The speed scale on the deck of a flame-cutting carriage. Heights are from the deck, positions from the speed knob's axis.

- A round boss, 20.3 mm across, stands up through the deck on the axis.
- Two M4 pan-head screws, 38 mm apart through the axis, pass down through scale and deck into a bracket below. The scale spreads their clamping load on the 3 mm deck.
- A pointer turns over the scale through 280°. Its skirt is 62 mm across, its tip reaches a radius of 37 mm, and the underside of its rim and tip is at +6 mm. Inside the skirt it is hollow: over the screw heads, out to a radius of 23 mm, there is room up to +10 mm. At mid-travel it points 223° anticlockwise, seen from above, from the screw on the program's +X.
- Other fittings leave a free circle of 104 mm.
- It must stay readable after years of spatter, dust and gloves.
- 2,000 a year.

Readability decides the outside. The pointer's tip sweeps out to 37 mm, so the marks start at 38 mm and run out to 45.5 mm, on a ring 95 mm across. There are 41 marks, one every 7°, alternately long and short.

They are engraved 0.3 mm deep rather than printed, because print would wear off under gloves and spatter. The ring is engraved and cut from 5052 sheet. A flat part with only round holes needs no mould.

The sheet is 3.04 mm thick. That is stiff enough to act as one large washer under both screws, and it leaves almost 3 mm below the pointer's rim. The screw heads are 3.1 mm high and reach +6.14 mm, so they need the pointer's hollow, where they have almost 4 mm to spare. The 20.6 mm bore clears the boss, and 4.5 mm holes let the screws find the bracket.

The part in build123d (millimetres):

```python
"""Dial ring."""

from math import cos, radians, sin
from build123d import *

CLEAR = {3: 3.5, 4: 4.5, 5: 5.5, 6: 6.6, 8: 9}


def polar(radius, angle, z=0):
    return (radius * cos(radians(angle)), radius * sin(radians(angle)), z)


plate_sheet = 3.04
cone_angle = 15
dial_d, dial_ticks, knob_sweep, pointer_angle = 95, 41, 140, 238
bracket_pilot = 20
dial_screw_x = 19


def dial_marks():
    """Each tick's inner and outer end."""
    turns = [pointer_angle - cone_angle - knob_sweep + k * 2 * knob_sweep / (dial_ticks - 1) for k in range(dial_ticks)]
    return [(polar(38 + 3 * (k % 2), a)[:2], polar(dial_d / 2 - 2, a)[:2]) for k, a in enumerate(turns)]


engraved = True

with BuildPart() as dial:
    with BuildSketch():
        Circle(dial_d / 2)
        Circle(bracket_pilot / 2 + 0.3, mode=Mode.SUBTRACT)
        with GridLocations(2 * dial_screw_x, 0, 2, 1):
            Circle(CLEAR[4] / 2, mode=Mode.SUBTRACT)
    extrude(amount=plate_sheet)
    if engraved:
        with BuildSketch(Plane.XY.offset(plate_sheet)):
            for inner, outer in dial_marks():
                SlotCenterPoint((Vector(inner) + Vector(outer)) / 2, outer, 0.3)
        extrude(amount=-0.3, mode=Mode.SUBTRACT)

result = dial.part
```
